Behind each corner of a warehouse shuttle's end walls sits a laser distance sensor that looks out through a 14 x 24 mm opening. We need the pane that closes this opening against dust and hides the sensor while letting its beam through. It goes into a recess in the wall's outer face, 26 mm wide, 54 mm high and 5 mm deep, with 5 mm corner radii. The wall's upright edge is rounded with a radius of 25 mm, which begins 3 mm outward of the recess's middle, so at its outer side the recess is only 2.9 mm deep. The opening lies in the recess's floor, 2 mm above its middle. The shuttle runs close to rack uprights, so nothing may stand out from the wall. Halls are between -10 and 50 °C. Yearly need: 600.

Acrylic in a dark grade hides the sensor; the grade has to be checked for transmission at the laser's wavelength. The pane is flat, so it is cut from sheet by laser, which needs no tool and leaves a clean edge.

At 25.4 x 53.4 mm it has 0.3 mm of play all round. That is enough for the sheet to grow: over 53 mm and 60 K acrylic changes by about 0.2 mm. The corners keep the recess's 5 mm radius.

It is glued to the recess's floor, where it has a land of nearly 6 mm beside the opening and more above and below, so the glue stays out of the beam. The sheet is 2 mm thick, so its face lies 3 mm below the flat of the wall, less the glue. At the outer side, where the wall rounds off, 3 mm sheet would stand 0.1 mm above the recess's rim, and the glue would add to that, so an upright that scrapes the corner could catch it. The 2 mm sheet has its face 0.9 mm below the rim there, less the glue.

CAD program (build123d, mm):

```python
"""Corner window."""

from build123d import *

WINDOW_SIZE = (26, 54)
WINDOW_R = 5
PANE_T = 2  # the wall's rounding leaves the recess only 2.9 deep at its outer side


def window(x0, x1, y0, y1, r):
    """A rectangle with round corners, between its limits."""
    with BuildSketch(mode=Mode.PRIVATE) as s:
        with Locations(((x0 + x1) / 2, (y0 + y1) / 2)):
            if r:
                RectangleRounded(abs(x1 - x0), abs(y1 - y0), r)
            else:
                Rectangle(abs(x1 - x0), abs(y1 - y0))
    return s.sketch


def about(at, size, r, more=0):
    return window(at[0] - size[0] / 2 - more, at[0] + size[0] / 2 + more, at[1] - size[1] / 2 - more, at[1] + size[1] / 2 + more, r)


def raise_from(sketch, z0, z1, mode=Mode.ADD):
    extrude(Pos(0, 0, z0) * sketch, amount=abs(z1 - z0), dir=(0, 0, 1 if z1 > z0 else -1), mode=mode)


with BuildPart() as pane:
    raise_from(about((0, 0), WINDOW_SIZE, WINDOW_R, -0.3), 0, PANE_T)

result = pane.part
```
